- Holds a connector panel at a fixed distance from a plate of sockets behind it.
- Distance between the faces it touches: 82 mm.
- Plate end: a 2 mm sheet with a 6.6 mm hole. Behind it lies either an M6 thread 16 deep or an M6 nut 5.2 high.
- Panel end: an M4 screw enters by 8 mm in some places and 11 mm in others.
- Other parts begin 8 mm from its axis, so no spanner fits round its foot; its upper half can be reached from the side.
- Load: 60 N along its length when plugs are pushed in; the panel's edge takes sideways forces.
- Indoors. Five in each robot, 4,000 a year.

At 4,000 a year this is bar work: free-cutting steel, Ø12, turned, drilled and parted off, then zinc-plated. The diameter leaves 2 mm to the nearest neighbour and gives a broad shoulder on the 6.6 mm hole.

The M6 stud is part of the post and 11 mm long. After the 2 mm sheet, 9 mm remain, enough for the nut and for the threaded hole alike, so one post serves both places. A relief of Ø4.6, 2 mm long, under the shoulder lets it seat flat.

The other end is tapped M4, 16 mm deep, which takes the longer screw with 5 mm to spare.

With no room for a spanner, a 4 mm cross hole takes a bar to tighten the post. It lies 30 mm below the panel end, within reach and clear of the tapped hole.

CAD program (OpenSCAD, mm):

```openscad
// Panel post. Stands between a plug plate and its panel.

$fn = 96;

WALL = 3;
HOOD_TOP = 279;
PANEL_T = 2;
PANEL_POST_D = 12;
PLUG_Z = 190;

PANEL_POST_L = HOOD_TOP - PANEL_T - WALL - PLUG_Z - PANEL_T;
POST_TAP = 16;
STUD_L = 11;
STUD_R = 3;
RELIEF_L = 2;
RELIEF_R = 2.3;
TOMMY_D = 4;
TOMMY_DROP = 30;
POST_STUD = [
    [0, -STUD_L],
    [STUD_R - 0.6, -STUD_L],
    [STUD_R, 0.6 - STUD_L],
    [STUD_R, -RELIEF_L],
    [RELIEF_R, -RELIEF_L],
    [RELIEF_R, 0],
    [PANEL_POST_D / 2, 0]
];

length = PANEL_POST_L;
tap = 4;
eps = 0.01;

module panel_post() {
    difference() {
        rotate_extrude()
            polygon(concat(POST_STUD, [[PANEL_POST_D / 2, length], [0, length]]));

        translate([0, 0, length - POST_TAP])
            cylinder(d = tap, h = POST_TAP + eps);

        translate([0, 0, length - TOMMY_DROP])
            rotate([0, 90, 0])
                cylinder(d = TOMMY_D, h = 2 * PANEL_POST_D, center = true);
    }
}

panel_post();
```
